Room air enters a furnace's blower base through this removable rear panel, which holds two prefilters on its inner side. Measured from mid-width on the lower rail's centre line, the frame offers posts 1,125 mm apart, 50 mm rails centred at 0 and 475 mm, and M5 threads at ±512.5 mm, at heights of 12 and 463 mm; the panel has the lower rail to itself and shares the upper one equally with the panel above. Each prefilter is 540 × 410 × 25 mm with a 15 mm solid rim, takes M5 screws at 525 × 395 mm centres and passes 1,200 m³/h; 20 panels are needed a year, for a clean, dry room.

Two filters side by side need 1,080 mm of the 1,125 mm between the posts, and 410 mm of the 425 mm between the rails. That settles the layout: centres at ±278 mm and 237 mm up, which leaves 16 mm between them and at least 7 mm to each rail.

The panel is 1.2 mm DC01, laser cut, folded and powder coated. It is 1,121 mm wide, 2 mm clear of each post, and 496 mm high, so it stops 2 mm short of the shared rail's centre line. With most of the sheet cut away, the upright edges need stiffness: each has a 20 mm rib folded inward, 421 mm long so that it drops between the rails.

The 510 × 380 mm windows match the filters' open area and pass the air at 1.7 m/s. The four fixing holes are 7 mm for M5, to absorb the welded frame's error. The filters' screws go into press-in nuts in 6.4 mm holes.

The model, in CadQuery:

```python
"""Base intake panel."""

import cadquery as cq

SIDES = (-1, 1)
BAR = 50
HALF = BAR / 2
THIN = 1.2
LONG_R = 3
UNDERSIDE = 55
STATION_L = 2400
SILL_Z, WAIST_Z = UNDERSIDE + BAR + HALF, 605  # middles of the rails
PANEL_GAP = 2
PANEL_RIB = 20
PANEL_SCREW_IN = 50
PANEL_SCREW_OFF = 12
PANEL_HOLE = 7
BAY = (STATION_L - 3 * BAR) / 2
CLINCH_HOLE = 6.4  # for M5
PREFILTER, PREFILTER_RIM, PREFILTERS_AT = (540, 410, 25), 15, [(s * 278, 237) for s in SIDES]
PREFILTER_SCREWS = [(a * (PREFILTER[0] - PREFILTER_RIM) / 2, b * (PREFILTER[1] - PREFILTER_RIM) / 2) for a in SIDES for b in SIDES]


def lift_off_panel(width, low, high):
    """Lies on two rails, with a rib folded in along each upright edge; its origin is level with the middle of the lower rail."""
    w, h = width - 2 * PANEL_GAP, high - low
    outer_r = LONG_R + THIN
    sheet = (
        cq.Workplane("XY", origin=(0, PANEL_GAP - HALF, 0))
        .box(w - 2 * outer_r, h - 2 * PANEL_GAP + HALF, THIN, centered=(True, False, False))
    )
    ribbed = (
        cq.Workplane("XZ", origin=(0, h / 2, 0))
        .moveTo(0, 0)
        .lineTo(w / 2 - outer_r, 0)
        .tangentArcPoint((outer_r, outer_r))
        .lineTo(w / 2, PANEL_RIB)
        .lineTo(w / 2 - THIN, PANEL_RIB)
        .lineTo(w / 2 - THIN, outer_r)
        .tangentArcPoint((-LONG_R, -LONG_R))
        .lineTo(0, THIN)
        .mirrorY()
        .extrude((h - BAR - 2 * PANEL_GAP) / 2, both=True)
    )
    screws = [(s * (width / 2 - PANEL_SCREW_IN), y) for s in SIDES for y in (PANEL_SCREW_OFF, h - PANEL_SCREW_OFF)]
    screw_holes = cq.Workplane("XY").pushPoints(screws).circle(PANEL_HOLE / 2).extrude(THIN)
    return sheet.union(ribbed).cut(screw_holes)


def intake_openings(middles):
    windows = (
        cq.Workplane("XY")
        .pushPoints(middles)
        .rect(*(size - 2 * PREFILTER_RIM for size in PREFILTER[:2]))
        .extrude(THIN)
        .edges("|Z")
        .fillet(10)
    )
    clinch_holes = (
        cq.Workplane("XY")
        .pushPoints([(x + a, y + b) for x, y in middles for a, b in PREFILTER_SCREWS])
        .circle(CLINCH_HOLE / 2)
        .extrude(THIN)
    )
    return windows, clinch_holes


windows, clinch_holes = intake_openings(PREFILTERS_AT)
result = lift_off_panel(BAY, SILL_Z, WAIST_Z).cut(windows).cut(clinch_holes)
```
